A gas spring at each side helps to lift the hood of an incubator shaker. Its upper ball stud sits inside the chamber, behind the wall's front edge, while the hood is fixed ahead of that edge. This part joins the two. Positions are down the wall's edge from its top, and ahead of it or behind it.

- Hood: two spacers with 16 mm end faces, 40 and 112 mm down, 29 mm ahead. The faces lie 3 mm inside the wall's chamber face; M4 screws come through them.
- Ball stud: M6 thread 6 mm long, 120.8 mm down, 8.2 mm behind. The ball's centre stands 9 mm off its seat.
- Spring: 100 N at full length; pushed in, and hot after a run at 80 °C, about 150 N.
- The hood turns 75° about a pivot 3.7 mm down, 29.3 mm behind. The air duct must be cleared: its face is 3 mm ahead of the edge down to 58 mm, then slopes back.
- Warm, damp air; 3,000 a year.

The spring's ball has to be behind the wall's edge and the hood's screws ahead of it, so the arm is a flat hook. It lies 3 mm inside the wall and needs no bend. It is laser cut from stainless steel because the chamber is damp.

The thickness is 6 mm, so that the ball stud's whole thread is held. Strength doesn't decide it: 150 N acts up to 38 mm from the lower screw and 12 mm from the arm's mid-plane, which puts at most 14 + 15 = 29 MPa on the 20 mm limb.

The upper limb is 20 mm wide, enough to back the 16 mm spacers. Its rear edge stays 19 mm ahead of the wall's edge, in front of the duct. Only below 76 mm does the arm reach back. That tongue keeps at least 85 mm from the pivot, while the duct's lower front corner is 63 mm from it, so the tongue swings forward past that corner with 22 mm to spare.

All three holes are tapped right through, so the same piece fits either side.

The model, in FreeCAD:

```python
"""Strut arm, seen from the side: x runs to the rear, y up.

The top of the wall's front edge is BROW, at (127, 525), not the origin; KNEE is the edge's lower end.
"""

import FreeCAD as App
import Part
from FreeCAD import Vector

KNEE = Vector(30, 203, 0)
BROW = Vector(127, 525, 0)
CHEEK_SCREWS = [(40, 29), (112, 29)]  # down the wall's edge, ahead of it
ARM_T = 6
STRUT_HIGH = Vector(100, 407, 0)


def way(a, b):
    return (b - a).normalize()


def left(v):
    return Vector(-v.y, v.x, 0)


def edge(down, ahead):
    """A point measured from the top of the wall's front edge."""
    return BROW + way(BROW, KNEE) * down - left(way(BROW, KNEE)) * ahead


def outline(points):
    return Part.Face(Part.makePolygon(points + points[:1]))


def holes(places, d, depth):
    return [Part.makeCylinder(d / 2, 2 * depth, p - Vector(0, 0, depth)) for p in places]


side = outline([edge(*p) for p in ((31, 39), (31, 19), (76, 19), (92, -20), (132, -20), (132, 21), (120, 39))])
arm = side.extrude(Vector(0, 0, ARM_T))
arm = arm.makeFillet(4, [e for e in arm.Edges if e.BoundBox.ZLength > ARM_T / 2])
arm = arm.cut(holes([edge(*p) for p in CHEEK_SCREWS], 4, ARM_T) + holes([STRUT_HIGH], 6, ARM_T))

result = arm
Part.show(result)
```
